Our robot's turret turns half a turn each way, and this swinging piece ends that travel.

Datum is its pivot, an upright 24 mm journal with 21 mm between the seat and its head. The turret's axis lies 325 mm away. A 26 mm pin hangs from the turret at 195 mm radius and sweeps past at the full height of the journal. The turret's neck, 324 mm across, turns at that height too. Two 45 mm round buffers stand 58.9 mm from the pivot toward the turret's axis, and 53.3 mm to either side.

The pin must push the piece aside and be stopped about 1° past the half turn, in both directions. A stalled drive presses with 8 kN at the pin. In a runaway, about 1 kJ has to be soaked up without anything breaking off; the piece may be scrapped afterwards. 300 a year.

Two jobs pull on this piece: stay straight at 8 kN, and bend without snapping in a crash. Ductile S355 plate does both, and a flat outline can be laser-cut, deburred and zinc plated.

The arm is 30 mm wide, which puts it against a buffer at 14° of swing with the pin 1° past the half turn. It is 157 mm long. That reaches 14 mm past the pin's far side and leaves 6 mm to the turret's neck. The 20 mm thickness leaves 1 mm of play under the pivot's head. A 48 mm eye surrounds the 24.3 mm hole.

The pin bears 127 mm from the pivot and the buffer 70 mm, so the bending moment is 8 kN × 57 mm = 456 N m. On 20 × 30²/6 = 3,000 mm³ that is 152 MPa. The arm folds at about 1.6 kN m, so 1 kJ takes a bend of some 36°, to be tested.

The model, in FreeCAD:

```python
"""Stop dog. It swings aside for the stop pin, so that axis 1 reaches half a turn each way."""

import math

import FreeCAD as App
import Part
from FreeCAD import Vector

STOP_PLATE = 20
DOG_LENGTH = 157
DOG_WIDTH = 30
DOG_EYE = 48
DOG_JOURNAL = 24

radius = 6
v = DOG_WIDTH / 2
neck = -math.sqrt((DOG_EYE / 2) ** 2 - v ** 2)  # where the sides run into the eye
bulge = radius * (1 - math.sqrt(0.5))

a = Vector(neck, v, 0)
b = Vector(-DOG_LENGTH + radius, v, 0)
c = Vector(-DOG_LENGTH, v - radius, 0)
d = Vector(-DOG_LENGTH, -v + radius, 0)
e = Vector(-DOG_LENGTH + radius, -v, 0)
f = Vector(neck, -v, 0)

dog = Part.Face(Part.Wire([
    Part.LineSegment(a, b).toShape(),
    Part.Arc(b, Vector(-DOG_LENGTH + bulge, v - bulge, 0), c).toShape(),
    Part.LineSegment(c, d).toShape(),
    Part.Arc(d, Vector(-DOG_LENGTH + bulge, -v + bulge, 0), e).toShape(),
    Part.LineSegment(e, f).toShape(),
    Part.Arc(f, Vector(DOG_EYE / 2, 0, 0), a).toShape(),
]))

journal = Part.makeCylinder((DOG_JOURNAL + 0.3) / 2, STOP_PLATE + 2, Vector(0, 0, -1))

result = dog.extrude(Vector(0, 0, STOP_PLATE)).cut(journal)
Part.show(result)
```
